- Sits on a rover's wheel axle between the swing arm and the wheel's inner bearing, and sets their distance.
- Datum: the arm's outboard face, in mm.
- Axle: 17 diameter. The arm's hole for it is 18.
- Bearing 6203: its face is at 38, its inner ring is 17 x 24.4, and its outer ring turns with the wheel.
- Wheel: its face is at 34, with a 40 mm bore round the bearing. Mud is thrown straight at this bore.
- An M12 nut clamps the whole stack with about 20 kN.
- The part stands still; the wheel turns at up to 290 rpm.
- 240 a year.

Two jobs meet here: a stiff distance piece and a guard for the bearing. One turned part does both.

The body is 26 mm outside with a 17.5 mm bore, clear of the axle. On the arm it bears over 276 mm², which is 72 MPa. At the bearing a 1 mm land, 23 mm across, touches only the inner ring. There the clamp gives 20,000 / 175 = 114 MPa, which 6061-T6 carries.

Just behind the land a collar grows to 39 mm and is 3 mm thick. It fills the mouth of the wheel's bore, flush with the wheel's face, with 0.5 mm round it and 1 mm to the bearing. Mud must turn a corner through that narrow gap before it reaches the bearing's own seal, and nothing rubs.

The part is turned from bar, then faced to its 38 mm length in a second set-up, since that length sets the wheel's place on the axle.

The part in CadQuery (millimetres):

```python
"""Axle spacer."""

import cadquery as cq


class Wheel:
    """A twin-disc wheel with its two bearings and its axle."""

    def __init__(self, bearing, tube_d, spacer_d):
        self.bearing = bearing  # bore, inner ring and outside
        self.tube_d = tube_d  # of the spacer between the bearings
        self.spacer_d = spacer_d  # of the spacer between arm and bearing


TRACK_X = 308
ROAD = Wheel(bearing=(17, 24.4, 40),  # 6203
             tube_d=22, spacer_d=26)
WHEEL_WIDTH = 84
BEARING_SINK = 4
SHIELD_GAP = 1
SHIELD_T = 3
BEARING_X = (TRACK_X - WHEEL_WIDTH / 2 + BEARING_SINK, TRACK_X + WHEEL_WIDTH / 2 - BEARING_SINK)
ARM_X = 212
ARM_WEB = 20
ARM_FACE = ARM_X + ARM_WEB


def half_section(*points):
    """(radius, z) corners of a turned piece."""
    return cq.Workplane("XZ").polyline(points).close()


def mud_shield(wheel, face, t=SHIELD_GAP + SHIELD_T):
    """Corners of a collar that fills the mouth of the wheel's bore but for a labyrinth gap, and bears on the inner ring at z = face."""
    rim, land = wheel.bearing[2] / 2 - 0.5, wheel.tube_d / 2 + 0.5
    return [(rim, face - t), (rim, face - SHIELD_GAP), (land, face - SHIELD_GAP), (land, face)]


def spacer_bore(wheel):
    return wheel.bearing[0] + 0.5


wheel = ROAD

bore, r, length = spacer_bore(wheel) / 2, wheel.spacer_d / 2, BEARING_X[0] - ARM_FACE
part = half_section(
    (bore, 0), (r, 0), (r, length - SHIELD_GAP - SHIELD_T), *mud_shield(wheel, length), (bore, length)
).revolve(360, (0, 0), (0, 1))

result = part
```
